The case of a powered knee needs a front member that carries the linear drive and closes the case. Sizes are from the knee's pivot: x forward, z up along the drive.

- A ball screw runs at x = 60. Its guide rail, 12 mm wide and 145 mm long with five M3 screws 25 mm apart, needs a flat seat at x = 88 from z = 67 to 212, and must lie straight.
- The motor's head sits on the same plane from z = 216 to 240, and the screw's tail support from z = 58 to 67, on two M3 screws at z = 62.5, 13 mm to each side of the middle.
- The screw pulls with 2.54 kN. Square to the rail, the nut pulls it off its seat with up to 0.93 kN as the leg is straightened, and presses on it as hard as the leg is bent.
- Below, a crank sweeps a radius of 50 mm about the pivot, from 47° above the x axis with the leg straight to 83° below it at full bend; fingers must not reach it from the front.
- Two 4 mm side plates close the case, 18 mm to each side of the middle. Both carry a joint bearing, so they must line up.
- 200 a year.

Rail, motor head and tail support must share one plane, so one piece carries all three. It is milled from 7075 plate as a single profile, 36 mm wide, which also sets the distance between the side plates.

The back is 8 mm thick. The rail's M3 threads are 5.3 mm deep, and their core holes still leave 1.7 mm of metal. At full bend the nut stands close to one of the screws, which takes most of its pull. Even all 0.93 kN on that one would be 185 MPa, which an M3 screw bears easily. A ledge 1.2 mm high runs along one side of the rail, which is pushed against it and so lies straight. The head gets two 4 mm dowels and two M4 screws from the front.

Below the drive the profile steps back and becomes a round nose, 6.5 mm thick. It clears the crank by at least 1.3 mm, but it ends 47° below the x axis, and so by itself closes the front only up to a bend of about 100°. Beyond that the crank comes out under it: at full bend a gap of 21 mm is open between them, and a finger in it would be sheared as the knee straightens. So the nose has two M3 threads, 4 mm deep, in its front, 12 mm from the end and 12 mm to each side of the middle; their core holes leave 1.5 mm of metal. They hold a rubber apron, which is asked of the designer of the knee's covers: 44 mm wide and 3 mm thick, it reaches 25 mm beyond the nose and lies on the edges of the side plates. At full bend it leaves 6 mm to the crank, too little for a finger. The lower leg folds it outward over the last 11° before the leg is straight. Only 15 mm are then left for it between nose and lower leg, so it bows out by 10 mm; one of 35 mm would bow by 16 mm and jam against the shin cuff's arm, 18 mm away. It folds at every step, and how long it lasts is still to be tried. Rubber alone would let a finger press it in between the plates, so strips of spring steel, 5 mm wide and 1 mm thick, are moulded in across its whole width, one every 7 mm. Over the 36 mm between the plates a strip bends by 0.6 mm under 50 N.

Two 4 mm dowel holes, 135 mm apart, go through the whole width, so both side plates are placed by the same holes. Eight M3 threads on each side take screws for plates and covers.

The model, in CadQuery:

```python
"""Knee spine. The front of the knee case with its round nose; the guide rail lies on its inner face."""

from math import cos, radians, sin
import cadquery as cq

PITCH = {2.5: 0.45, 3: 0.5, 4: 0.7, 5: 0.8, 6: 1, 8: 1.25, 10: 1.5}
CLEAR = {3: 3.4, 4: 4.5, 5: 5.5, 6: 6.6, 8: 9}  # ISO 273, medium
CASE_IN = 18
CASE_TOP = 24
SPINE_IN = 28
SPINE_OUT = 36
HEAD_BOLTS, HEAD_DOWELS, CASE_DOWEL = [(-5, 12), (5, 12)], [(0, 4.5), (0, 19.5)], (4, 10)
RAIL_TOP = -4
RAIL_L = 145
RAIL_W = 12
RAIL_SHOULDER = 1.2
RAIL_SCREWS = [(0, RAIL_TOP - RAIL_L / 2 + 25 * (k - 2)) for k in range(5)]
TAIL_SCREWS = [(-13, -153.5), (13, -153.5)]
KNEE_SCREW_X = 60
KNEE_HEAD_Z = 216
NOSE_AT, NOSE_IN, NOSE_OUT, NOSE_END = (7, 5), 51, 57.5, -57
APRON_ANGLE, APRON_Y = -45, 12  # the finger apron's two screws: their place round the nose, and to each side of the middle
KNEE_SPINE_SCREWS = [(92, 165), (92, 125), (92, 85), (66, 50), (61, -2), (41, -37.5)]
PLATE_DOWELS = [(92, 205), (92, 70)]
COWL_LIP = -40


def polar(r, angle, about=(0, 0)):
    return about[0] + r * cos(radians(angle)), about[1] + r * sin(radians(angle))


def on_head(points):
    """Points (y, z) of the drive head, in the frame of the part."""
    return [(y, KNEE_HEAD_Z + dz) for y, dz in points]


def threads(plane, spots, m, depth):
    """Blind threads along the plane's normal, with their core holes two pitches deeper."""
    start = cq.Workplane(plane).workplane(offset=-1)
    thread = start.pushPoints(spots).circle(m / 2).extrude(depth + 1)
    core = (
        cq.Workplane(plane).workplane(offset=-1)
        .pushPoints(spots)
        .circle(round(m - PITCH[m], 1) / 2)
        .extrude(depth + 2 * PITCH[m] + 1)
    )
    return thread.union(core)


KNEE_FRONT, KNEE_TOP = KNEE_SCREW_X + SPINE_OUT, KNEE_HEAD_Z + CASE_TOP
inner = KNEE_SCREW_X + SPINE_IN

# Rounded corners (x, z, radius)
front_corners = [(KNEE_FRONT, 52, 10), (68, 45, 6), (62, 34, 8)]
inner_corners = [(56.5, 36, 12), (60, 55, 3), (inner, 55, 3.2)]

side = cq.Plane(origin=(0, CASE_IN, 0), xDir=(1, 0, 0), normal=(0, -1, 0))
result = (
    cq.Workplane(side)
    .polyline([(KNEE_FRONT, KNEE_TOP), *[c[:2] for c in front_corners], polar(NOSE_OUT, 8, NOSE_AT)])
    .threePointArc(polar(NOSE_OUT, -25, NOSE_AT), polar(NOSE_OUT, NOSE_END, NOSE_AT))
    .lineTo(*polar(NOSE_IN, NOSE_END, NOSE_AT))
    .threePointArc(polar(NOSE_IN, -25, NOSE_AT), polar(NOSE_IN, 8, NOSE_AT))
    .polyline([*[c[:2] for c in inner_corners], (inner, KNEE_TOP)], includeCurrent=True)
    .close()
    .extrude(2 * CASE_IN)
)
for x, z, r in front_corners + inner_corners:
    result = result.edges(cq.selectors.NearestToPointSelector((x, 0, z))).fillet(r)

# Side plates and cowl lip
lip_x = KNEE_SCREW_X + (SPINE_IN + SPINE_OUT) / 2
lip_screws = [(lip_x, KNEE_HEAD_Z + dz) for dz in (COWL_LIP + 4, 12)]
side_threads = threads(side, KNEE_SPINE_SCREWS + lip_screws, 3, 7.5)
result = result.cut(side_threads).cut(side_threads.mirror("XZ"))
result = (
    result.copyWorkplane(cq.Workplane("XZ", origin=(0, -CASE_IN, 0)))
    .pushPoints(PLATE_DOWELS)
    .hole(CASE_DOWEL[0])  # reamed through, so that both side plates lie in line
)

# Rail and drive head lie on one face: the rail against a shoulder, the head on two dowels.
top, low = KNEE_HEAD_Z + RAIL_TOP - 2, KNEE_HEAD_Z + RAIL_TOP - RAIL_L + 3
shoulder = (
    cq.Workplane(side)
    .polyline([(inner, low), (inner - RAIL_SHOULDER, low + 8), (inner - RAIL_SHOULDER, top - 8), (inner, top)])
    .close()
    .extrude(CASE_IN - RAIL_W / 2)
)
rail_face = cq.Plane(origin=(inner, 0, 0), xDir=(0, 1, 0), normal=(1, 0, 0))
result = result.union(shoulder).cut(threads(rail_face, on_head(RAIL_SCREWS + TAIL_SCREWS), 3, 5.3))
result = (
    result.copyWorkplane(cq.Workplane("YZ", origin=(KNEE_FRONT, 0, 0)))
    .pushPoints(on_head(HEAD_BOLTS))
    .cskHole(CLEAR[4], 2.24 * 4, 90)  # ISO 10642
    .pushPoints(on_head(HEAD_DOWELS))
    .hole(CASE_DOWEL[0])
)

# M3 threads, square to the nose
nose_x, nose_z = polar(NOSE_OUT, APRON_ANGLE, NOSE_AT)
out_x, out_z = polar(1, APRON_ANGLE)
nose = cq.Plane(origin=(nose_x, 0, nose_z), xDir=(0, 1, 0), normal=(-out_x, 0, -out_z))
result = result.cut(threads(nose, [(-APRON_Y, 0), (APRON_Y, 0)], 3, 4))
```
